- Guides a sliding shoe at the foot of a breaker's pull rod, and stops it at both ends.
- Datum: the axis of the shaft below; z is up.
- The shoe's pin travels from z = 63.4 (open) to 90.9 (closed), and may rise 0.5 more.
- Shoe: body 21.85 wide. Its foot is 34 wide and 5 high, with its sole 36 below the pin.
- Side thrust: up to 300 N. The foot also lands on the plate at the end of each opening.
- Two spanners need a free gap 80 wide above z = 80.
- A 42 mm spacer turns on the shaft.
- The plate stands against a housing wall 30.5 from the pole's centre plane, and the toggle, with the ends of its knee pin, needs the inner 18.2.
- It goes in from above through a round hole of 130.
- Rain can reach it; it can't be painted where it slides. 3,600 a year.

Rain and bare sliding faces call for stainless, so the plate is 304, 9.53 mm thick. The laser cuts the outline and leaves stock in the way. The way is finished from two dowel holes, which then also place the plate on its housing.

The way is 22 mm wide. Under it is a room 40 wide and 33.1 high: 27.6 of stroke, 5 of foot and 0.5 of headroom. Its roof and floor are the two stops.

The way has to end at z = 80 for the spanners. Fixings therefore sit in two ears, 16 mm wide, beside the 80 mm gap. Each has an M6 thread and a 6 mm dowel.

That makes the plate 112 mm wide. At its distance from the centre, the 130 mm hole offers 114.8, so it passes. The lower edge clears the spacer by 1 mm and leaves 5.4 mm under the room.

The part in FreeCAD (millimetres):

```python
"""Guide plate, lying flat: y here is the brief's z, and z runs through the thickness."""

import math
import FreeCAD as App
import Part
from FreeCAD import Vector


def polar(radius, angle):
    return Vector(radius * math.cos(math.radians(angle)), radius * math.sin(math.radians(angle)), 0)


PLATE_10 = 9.53
DOWEL_FIT = 0.02  # the hole of a small m6 dowel is reamed so much under
SPANNER_W, SPANNER_Z = 80, 615  # notch between the ears: with the breaker open, two spanners reach in from the window and set the wipe
SHAFT_Z = 535
SPACER_D = 42
SWING = 45  # of the pole shafts, anticlockwise to open
TOGGLE_R = 41.5
TOGGLE_L = 50
TOGGLE_ANGLE = 97
HEADROOM = 0.5  # of a guide shoe's foot when closed; the guide plate keeps the toggle short of dead centre
SHOE_L = 36
SHOE_FOOT_W = 34
SHOE_FOOT_H = 5
WAY_W, WAY_CORNER, WAY_EAR, WAY_EAR_H, WAY_FOOT_W = 22, 3, 16, 33, 56  # a guide plate passes the hole in the pole's seat
WAY_SCREW_SET = 9
WAY_DOWEL_SET = 25
WAY_DOWEL = 6


def toggle_height(opened):
    pin = polar(TOGGLE_R, TOGGLE_ANGLE + opened)
    return SHAFT_Z + pin.y + math.sqrt(TOGGLE_L**2 - pin.x**2)


EYE_Z = toggle_height(0)
STROKE = EYE_Z - toggle_height(SWING)
WAY_SCREWS, WAY_DOWELS = (  # from the pole shaft
    [Vector(i * (SPANNER_W + WAY_EAR) / 2, SPANNER_Z - SHAFT_Z + z, 0) for i in (-1, 1)] for z in (WAY_SCREW_SET, WAY_DOWEL_SET)
)


def outline(*corners):
    """A polygon through corners (x, y, radius), rounded."""
    points = [Vector(x, y, 0) for x, y, radius in corners]
    arcs = []
    for i, corner in enumerate(points):
        radius = corners[i][2]
        back = (points[i - 1] - corner).normalize()
        ahead = (points[(i + 1) % len(points)] - corner).normalize()
        half_angle = back.getAngle(ahead) / 2
        setback = radius / math.tan(half_angle)
        middle = corner + (back + ahead).normalize() * (radius / math.sin(half_angle) - radius)
        arcs.append((corner + back * setback, middle, corner + ahead * setback))
    edges = []
    for arc, following in zip(arcs, arcs[1:] + arcs[:1]):
        edges.append(Part.Arc(*arc).toShape())
        edges.append(Part.LineSegment(arc[2], following[0]).toShape())
    return Part.Face(Part.Wire(edges))


def symmetric(*half):
    """An outline from the corners of its right half."""
    return outline(*half, *[(-x, *rest) for x, *rest in half[::-1]])


def holes(diameter, places):
    return [Part.makeCylinder(diameter / 2, PLATE_10, place) for place in places]


def guide_plate_outline():
    """Its two ears stand beside the spanners' notch; its origin is the pole shaft."""
    inside, out, notch = SPANNER_W / 2, SPANNER_W / 2 + WAY_EAR, SPANNER_Z - SHAFT_Z
    top = notch + WAY_EAR_H
    return symmetric((WAY_FOOT_W / 2, SPACER_D / 2 + 1, 3), (out, notch - WAY_EAR, 10), (out, top, 3), (inside, top, 3), (inside, notch, 3))


def guide_way():
    """The way for a shoe, and under it the room whose floor and roof stop the shoe's foot."""
    way, room, sole = WAY_W / 2, SHOE_FOOT_W / 2 + 3, EYE_Z - SHAFT_Z - SHOE_L
    roof = sole + SHOE_FOOT_H + HEADROOM
    return symmetric(*[(*p, WAY_CORNER) for p in ((room, sole - STROKE), (room, roof), (way, roof), (way, SPANNER_Z - SHAFT_Z + 5))])


plate = guide_plate_outline().extrude(Vector(0, 0, PLATE_10))
plate = plate.cut(guide_way().extrude(Vector(0, 0, PLATE_10)))
plate = plate.cut(holes(6, WAY_SCREWS))  # M6
plate = plate.cut(holes(WAY_DOWEL - DOWEL_FIT, WAY_DOWELS))

result = plate.removeSplitter()
Part.show(result)
```
